Customers bolt their grippers and torches to this part, the last one of a 6 kg robot arm, so it must offer the ISO 9409-1-40-4-M6 face and stand frequent tool changes. Behind it is a reducer whose Ø31 output stands 2.5 mm out of a fixed Ø56 housing. The output has six M3 threads, 7 deep, on a 17 mm circle and a Ø3 dowel 12 mm from the axis. Torque peaks at 23 N m, and the load's centre may lie 100 mm ahead of the face. It must also take a Ø3 gauge pin at its edge for setting zero. Expect dust and splashes, and 300 robots a year.

Threads that are used at every tool change want steel, so the flange is turned from C45 bar, drilled and blackened.

The standard fixes the front: an Ø50 rim and an Ø25 H7 recess, here both 6.5 mm deep, four M6 on a 40 circle and a Ø6 dowel hole. Behind the rim the disc is Ø54, and its edge has the reamed Ø3 hole for the gauge.

The thickness adds up from the middle. Below the recess come 3.2 mm for the M3 heads, so that they stay out of the tool's way, and 3.3 mm of metal under them. With a 1.5 mm rim that centres on the output, the total is 14.5 mm, and 1 mm is left to the fixed housing.

Six M3 at about 4 kN hold 6 × 4,000 × 0.0085 × 0.12 = 24 N m, only just above the peak. The dowel, in a radial slot, backs them up.

The model, in build123d:

```python
"""Tool flange."""

import math
from collections import namedtuple
from build123d import *

LEAD_IN = 0.5  # chamfer at seats and spigots
RING_LEAD = (2, 30)  # length and angle of the lead-in of a seat that an O-ring enters
PLAY = 0.04  # off a spigot, in its H7 seat
SLOT_FLOAT = 0.5  # each way along its slot, for a dowel that only clocks
DRILL_POINT, JIG_POINT = 140, 118  # degrees, on the mill and in the jig
ZERO_HOLE = (3, 5)  # a reamed hole on each side of a joint takes the two pins of the gauge that sets its zero
PITCH = {3: 0.5, 4: 0.7, 5: 0.8, 6: 1, 8: 1.25, 10: 1.5, 12: 1.75, 16: 2, 25: 1.5}
CLEAR = {3: 3.4, 4: 4.5, 5: 5.5, 6: 6.6, 8: 9, 10: 11, 12: 13.5, 16: 18}
SUNK_HEAD = 2.24  # ISO 10642: head over thread
CENTRE = [(0, 0)]


def polar(d, count, first=0):
    return [(d / 2 * math.cos(a), d / 2 * math.sin(a)) for a in (math.radians(first + 360 * k / count) for k in range(count))]


J6 = namedtuple("Cup", "flange flange_t circle pilot pilot_h body length output bolts")(73, 7, 65, 38, 3, 56, 28.5, 31, 17)  # size 14, inside
TOOL_FLANGE_D, TOOL_FLANGE_T, TOOL_RECESS = 54, 14.5, 1.5
TOOL_RIM, TOOL_PILOT, TOOL_CIRCLE = (50, 6.5), (25, 6.5), 40  # ISO 9409-1-40-4-M6


def outline(points):
    """A polygon through (u, v) or (u, v, corner radius)."""
    ends = []
    for before, here, after in zip(points[-1:] + points[:-1], points, points[1:] + points[:1]):
        p, r = Vector(*here[:2]), here[2] if len(here) > 2 else 0
        a, b = (Vector(*before[:2]) - p).normalized(), (Vector(*after[:2]) - p).normalized()
        half = math.acos(a.dot(b)) / 2
        ends.append((p + a * (r / math.tan(half)), p + (a + b).normalized() * (r / math.sin(half) - r), p + b * (r / math.tan(half))) if r else (p, None, p))
    return closed(ends)


def wrapped(circles):
    """The outline that a band takes anticlockwise round circles (u, v, r); it passes inside those with a negative r."""
    normals = [math.atan2(b[1] - a[1], b[0] - a[0]) - math.acos(max(-1, min(1, (a[2] - b[2]) / math.dist(a[:2], b[:2])))) for a, b in zip(circles, circles[1:] + circles[:1])]
    ends = []
    for (u, v, r), come, go in zip(circles, normals[-1:] + normals[:-1], normals):
        turn = (go - come) % math.tau if r > 0 else -((come - go) % math.tau)
        first, middle, last = (Vector(u + r * math.cos(come + turn * k), v + r * math.sin(come + turn * k)) for k in (0, 0.5, 1))
        ends.append((first, middle if r else None, last))
    return closed(ends)


def closed(ends):
    """A face from corners (start, middle of the arc or None, end), with straight lines between them."""
    edges = []
    for (first, middle, last), (following, _, _) in zip(ends, ends[1:] + ends[:1]):
        gap = (following - last).length > 1e-3
        if middle is not None:
            edges.append(Edge.make_three_point_arc(first, middle, last if gap else following))
        if gap:
            edges.append(Edge.make_line(last, following))
    face = Face(Wire(edges))
    return face if face.normal_at().Z > 0 else -face


def stadium(u0, u1, r, v=0):
    return wrapped([(u0, v, r), (u1, v, r)])


def prism(face, plane, height):
    return Solid.extrude(plane * face, plane.z_dir * height)


def turned(points, plane=Plane.XY):
    """A solid of revolution about the plane's normal, from (r, z) or (r, z, corner radius)."""
    return Solid.revolve(Plane.XZ * outline(points), 360, Axis.Z).transform_shape(plane.reverse_transform)


def remove(*solids):
    add(list(solids), mode=Mode.SUBTRACT)


def spots(plane, height, way, at=CENTRE):
    """Places on a face at that height over the plane; their z points out of the metal, along the plane's normal (1) or against it (-1)."""
    return [Plane(plane.from_local_coords((u, v, height)), plane.x_dir, plane.z_dir * way).location for u, v in at]


def on_z(z, way, at=CENTRE):
    return spots(Plane.XY, z, way, at)


def on_round(r, angle, z):
    """A place on a cylinder about z; its own x points up."""
    return [Rot(0, 0, angle) * Plane((r, 0, z), (0, 0, 1), (1, 0, 0)).location]


Holes = namedtuple("Holes", "kind at d depth above fine point", defaults=[0, None, DRILL_POINT])


def lifted(holes, height):
    return [place * Pos(0, 0, height) for place in holes.at]


def floors(holes):
    return lifted(holes, -holes.depth)


def pitch_of(holes):
    return holes.fine or PITCH[holes.d]


def core_depth(holes):
    return holes.depth + 3 * pitch_of(holes)


def point_length(d, angle=DRILL_POINT):
    return d / 2 / math.tan(math.radians(angle / 2))


def slot_outline(holes):
    return stadium(-SLOT_FLOAT, SLOT_FLOAT, (holes.d + PLAY) / 2)


def drill(*groups):
    """Cuts groups of holes in the part that is being built."""
    tools = []
    for holes in groups:
        r, top = holes.d / 2, holes.above + 0.5
        profile = [(0, top), (r, top), (r, -holes.depth), (0, -holes.depth)]
        if holes.kind == "seat":
            profile[1:2] = [(r + LEAD_IN + top, top), (r, -LEAD_IN)] if not holes.above else [(r + LEAD_IN, top), (r + LEAD_IN, 0), (r, -LEAD_IN)]
        if holes.kind == "ring seat":
            profile[1:2] = [(r + (RING_LEAD[0] + top) * math.tan(math.radians(RING_LEAD[1])), top), (r, -RING_LEAD[0])]
        if holes.kind == "sunk":
            bore = CLEAR[holes.d] / 2
            profile[1:3] = [(SUNK_HEAD * r + top, top), (bore, bore - SUNK_HEAD * r), (bore, -holes.depth)]
        if holes.kind == "tap":
            core = r - pitch_of(holes) / 2
            profile[3:] = [(core, -holes.depth), (core, -core_depth(holes)), (0, -core_depth(holes) - point_length(2 * core))]
        if holes.kind == "ream":
            profile[3] = (0, -holes.depth - point_length(holes.d, holes.point))
        tool = prism(slot_outline(holes), Plane.XY.offset(-holes.depth), holes.depth + top) if holes.kind == "slot" else turned(profile)
        tools += [tool.moved(place) for place in holes.at]
    remove(*tools)


def zero_holes(at):
    return Holes("ream", at, *ZERO_HOLE, 0.5, point=JIG_POINT)


def turned_part(profile, *holes):
    with BuildPart() as part:
        revolve(Plane.XZ * outline(profile), Axis.Z)
        if holes:
            drill(*holes)
    return part.part


J6_OUTPUT_BOLTS, J6_DOWEL = polar(J6.bolts, 6), [(0, 12)]
TOOL_TAPS = Holes("tap", on_z(0, 1, polar(TOOL_CIRCLE, 4, 45)), 6, 9)
TOOL_PIN = Holes("ream", on_z(0, 1, [(TOOL_CIRCLE / 2, 0)]), 6, 7)
TOOL_FLOOR = TOOL_FLANGE_T - TOOL_RECESS
TOOL_SINKS = Holes("flat", on_z(-TOOL_PILOT[1], 1, J6_OUTPUT_BOLTS), 6, 3.2)
TOOL_HOLES = Holes("drill", floors(TOOL_SINKS), CLEAR[3], TOOL_FLOOR - TOOL_PILOT[1] - TOOL_SINKS.depth)
TOOL_ZERO = zero_holes(on_round(TOOL_FLANGE_D / 2, -90, -(TOOL_RIM[1] + TOOL_FLANGE_T) / 2))
TOOL_CLOCK = Holes("slot", [Plane((*at, -TOOL_FLOOR), at, (0, 0, -1)).location for at in J6_DOWEL], 3, 4)
TOOL_BACK = [(0, -TOOL_FLOOR), (J6.output / 2, -TOOL_FLOOR), (J6.output / 2, LEAD_IN - TOOL_FLANGE_T), (J6.output / 2 + LEAD_IN, -TOOL_FLANGE_T)]
TOOL_OUTSIDE = [(TOOL_FLANGE_D / 2, -TOOL_FLANGE_T), (TOOL_FLANGE_D / 2, -TOOL_RIM[1] - LEAD_IN), (TOOL_FLANGE_D / 2 - LEAD_IN, -TOOL_RIM[1]), (TOOL_RIM[0] / 2 - 0.01, -TOOL_RIM[1]), (TOOL_RIM[0] / 2 - 0.01, -LEAD_IN), (TOOL_RIM[0] / 2 - 0.01 - LEAD_IN, 0)]
TOOL_FRONT = [(TOOL_PILOT[0] / 2 + LEAD_IN, 0), (TOOL_PILOT[0] / 2, -LEAD_IN), (TOOL_PILOT[0] / 2, -TOOL_PILOT[1]), (0, -TOOL_PILOT[1])]

result = turned_part(TOOL_BACK + TOOL_OUTSIDE + TOOL_FRONT, TOOL_TAPS, TOOL_PIN, TOOL_SINKS, TOOL_HOLES, TOOL_CLOCK, TOOL_ZERO)
```
